A small air pump weighing 62 g has to be held down in a plastic case without passing its hum to the walls. Its motor is 24.4 mm in diameter and wrapped in a foam sleeve 2 mm thick and 18 mm long; ribs in the case support it from below. With the datum on the motor's axis, two bosses end 9.5 mm below it, 20 mm to either side, with pilot holes for 2.2 mm screws whose heads are 4.2 mm across. The foam should be compressed by about 30%, and the space above ends 20 mm over the axis. Production is 50,000 a year.

The foam should be the only path between motor and case, so the part is an arch that touches the pump only through the foam. Its inner radius equals that of the free foam, 14.2 mm, but its centre lies 0.6 mm below the motor's axis. Screwed down, it squeezes the 2 mm foam by 0.6 mm at the top, which is the 30% asked for.

The arch and its two ears are 2 mm thick, and the arch is 12 mm wide, so it lies wholly on the 18 mm sleeve. The top ends 15.6 mm above the axis. The ears have 2.4 mm holes at ±20 mm; a screw head there clears the arch's side by 1.7 mm. ABS is injection moulded, with a parting line across the middle of the width and draft to both sides. One slide forms the two holes.

CAD program (CadQuery, mm):

```python
"""Pump clamp. Its origin is on the pump's axis; with the tub's ribs it squeezes the foam by 30%"""

import cadquery as cq

DRAFT = 1
WALL = 2
BOARD_HOLE_D = 2.4
MOTOR_D = 24.4
FOAM_T = 2
CLAMP_Y = 20
CLAMP_L = 12
CLAMP_DROP = 9.5
CRADLE_R, FOAM_SQUEEZE = MOTOR_D / 2 + FOAM_T, 0.3 * FOAM_T

outer_r = CRADLE_R + WALL
foot_y = CLAMP_Y + 3.5
foot_top = WALL - CLAMP_DROP

holes = (
    cq.Workplane("XY")
    .pushPoints([(0, -CLAMP_Y), (0, CLAMP_Y)])
    .circle(BOARD_HOLE_D / 2)
    .extrude(2 * CLAMP_DROP, both=True)
)

clamp = (
    cq.Workplane("YZ")
    .moveTo(-foot_y, -CLAMP_DROP)
    .lineTo(-CRADLE_R, -CLAMP_DROP)
    .lineTo(-CRADLE_R, -FOAM_SQUEEZE)
    .threePointArc((0, CRADLE_R - FOAM_SQUEEZE), (CRADLE_R, -FOAM_SQUEEZE))
    .lineTo(CRADLE_R, -CLAMP_DROP)
    .lineTo(foot_y, -CLAMP_DROP)
    .lineTo(foot_y, foot_top)
    .lineTo(outer_r, foot_top)
    .lineTo(outer_r, -FOAM_SQUEEZE)
    .threePointArc((0, outer_r - FOAM_SQUEEZE), (-outer_r, -FOAM_SQUEEZE))
    .lineTo(-outer_r, foot_top)
    .lineTo(-foot_y, foot_top)
    .close()
    .extrude(CLAMP_L / 2, taper=DRAFT / 1.5)
    .mirror("YZ", union=True)
    .cut(holes)
)

result = clamp
```
